A servo motor takes its three phases and earth (119 V, 4.6 A peak) through this socket, which is cast into the motor's resin body at about 150 °C. Datum: the plug's seating face is z = 0, the socket's centre is the origin, and y points to the motor's rear.

- 100,000 a year.
- Contacts: four 1.1 mm wires at x = ±1.55 and ±4.65, y = 0.5. They stand 4.5 high and bend rearward below the socket.
- Plug: fits a shroud 14.1 x 7.1 outside and 12.5 x 5.5 inside. Its keyways are 0.9 wide, at x = 1 on the front wall and x = -2.2 and 4.1 on the rear wall.
- Plug screws: M2 on 20 x 11.7, into threaded inserts 2.7 across and 3 long.
- Room: a resin pad 27.4 x 18.4, its middle 0.2 in front of the socket's, which must still close round the socket. The stator core lies 5.1 below the seating face.
- No moulding mark may spoil the plug's faces.

The socket must insulate live contacts and keep its shape while hot resin closes round it. PBT-GF30 V0 does both, and it is injection moulded round the contacts and inserts.

A 24.6 x 16.2 mm plate, 2 mm thick, carries everything and leaves at least 0.9 mm of resin round its edge. The inserts are longer than the plate is thick, so each has a boss below it, 4.4 mm across and reaching 4.3 mm down. That gives 0.85 mm of wall round the brass and closes the hole's end against the resin.

The shroud is 5.5 mm high, so the contact tips lie 1 mm inside it. Three unequally spaced keys let the plug in one way only. They stop 0.5 mm below the rim. The front key reaches 0.4 mm over the sunk panel beside it. If it started at the seating face, it would leave a slit under it, 0.1 mm high, that cannot be moulded with a straight pull. The keys therefore start 0.1 mm lower, at the level of the panel's floor.

The gate is on a small stud under the plate, also 4.3 mm deep. What is left of it is buried in the body's resin, still clear of the core.

CAD program (CadQuery, mm):

```python
"""Power socket. z = 0 is the plug's seating face; y points to the rear."""

import cadquery as cq

DRAFT = 0.5
POWER_PLATE = (24.6, 16.2, 2)
POWER_INSERTS = (20, 11.7)
POWER_GATE_AT, POWER_GATE_D = (3.1, -2), 1.8  # on a stud under the plate, where the body's resin is deep
SHROUD, SHROUD_H, SHROUD_WALL, SHROUD_CORNER = (14.1, 7.1), 5.5, 0.8, 0.8
SHROUD_KEY, SHROUD_KEYS = (0.9, 1.2), ((1, -1), (-2.2, 1), (4.1, 1))
MOAT_ROOT, MOAT_CORNER, MOAT_R, MOAT_DEPTH = 8.2, (6, 5.6), 1, 1
POLE_PANEL, POLE_PANEL_Y, POLE_PANEL_DEPTH = (1.9, 1.9), -1.6, 0.1
CONTACT_D = 1.1
CONTACT_PITCH = 3.1
CONTACT_OFFSET = 0.5
M2 = 2
INSERT_D, INSERT_L, INSERT_HOLE_L, INSERT_BOSS_D, INSERT_BOSS_L = 2.7, 3, 3.5, 4.4, 4.3


def level(z):
    return cq.Workplane("XY", origin=(0, 0, z))


def grid(size):
    return [(sx * size[0] / 2, sy * size[1] / 2) for sx, sy in ((1, 1), (-1, 1), (-1, -1), (1, -1))]


CONTACTS = [((1.5 - k) * CONTACT_PITCH, CONTACT_OFFSET) for k in range(4)]


def power_socket_base():
    plate = level(0).rect(*POWER_PLATE[:2]).extrude(-POWER_PLATE[2]).edges("|Z").fillet(0.4)
    under = level(-POWER_PLATE[2])
    bosses = under.pushPoints(grid(POWER_INSERTS)).circle(INSERT_BOSS_D / 2).extrude(POWER_PLATE[2] - INSERT_BOSS_L)
    gate = (
        level(-POWER_PLATE[2])
        .pushPoints([POWER_GATE_AT])
        .circle(POWER_GATE_D / 2)
        .extrude(POWER_PLATE[2] - INSERT_BOSS_L, taper=DRAFT)
    )
    return plate.union(bosses).union(gate)


# reliefs beside the shroud
moat = (
    level(0)
    .polyline([(-MOAT_ROOT, SHROUD[1] / 2), (MOAT_ROOT, SHROUD[1] / 2), *grid([2 * size for size in MOAT_CORNER])[:2]])
    .close()
    .extrude(-MOAT_DEPTH)
    .edges("|Z and >Y")
    .fillet(MOAT_R)
)

mouth = [size - 2 * SHROUD_WALL for size in SHROUD]
shroud = (
    level(0)
    .placeSketch(cq.Sketch().rect(*SHROUD).vertices().chamfer(SHROUD_CORNER))
    .extrude(SHROUD_H, taper=DRAFT)
    .faces(">Z")
    .edges()
    .chamfer(0.3)
)
# the mouth narrows downward and runs out through the shroud's foot
shroud = shroud.cut(
    level(SHROUD_H)
    .placeSketch(cq.Sketch().rect(*mouth).vertices().fillet(0.5))
    .extrude(-SHROUD_H - 1, taper=DRAFT)
)
rim = shroud.faces(">Z").val().innerWires()[0]
shroud = shroud.newObject(rim.Edges()).chamfer(0.15)

# three keys let the plug in one way only; from the panels' floor, so that none overhangs
keys = (
    level(-POLE_PANEL_DEPTH)
    .pushPoints([(x, side * mouth[1] / 2) for x, side in SHROUD_KEYS])
    .rect(*SHROUD_KEY)
    .extrude(POLE_PANEL_DEPTH + SHROUD_H - 0.5, taper=DRAFT)
)

# a sunk panel beside each contact
panels = (
    level(0)
    .pushPoints([(x, POLE_PANEL_Y) for x, _ in CONTACTS])
    .rect(*POLE_PANEL)
    .extrude(-POLE_PANEL_DEPTH)
)

socket = (
    power_socket_base()
    .cut(moat)
    .cut(moat.mirror("XZ"))
    .union(shroud)
    .cut(panels)
    .union(keys)
    .cut(level(0).pushPoints(grid(POWER_INSERTS)).circle(INSERT_D / 2).extrude(-INSERT_L))
    .cut(level(0).pushPoints(grid(POWER_INSERTS)).circle(M2 / 2).extrude(-INSERT_HOLE_L))
    .cut(level(0).pushPoints(CONTACTS).circle(CONTACT_D / 2).extrude(-POWER_PLATE[2]))
)

result = socket
```
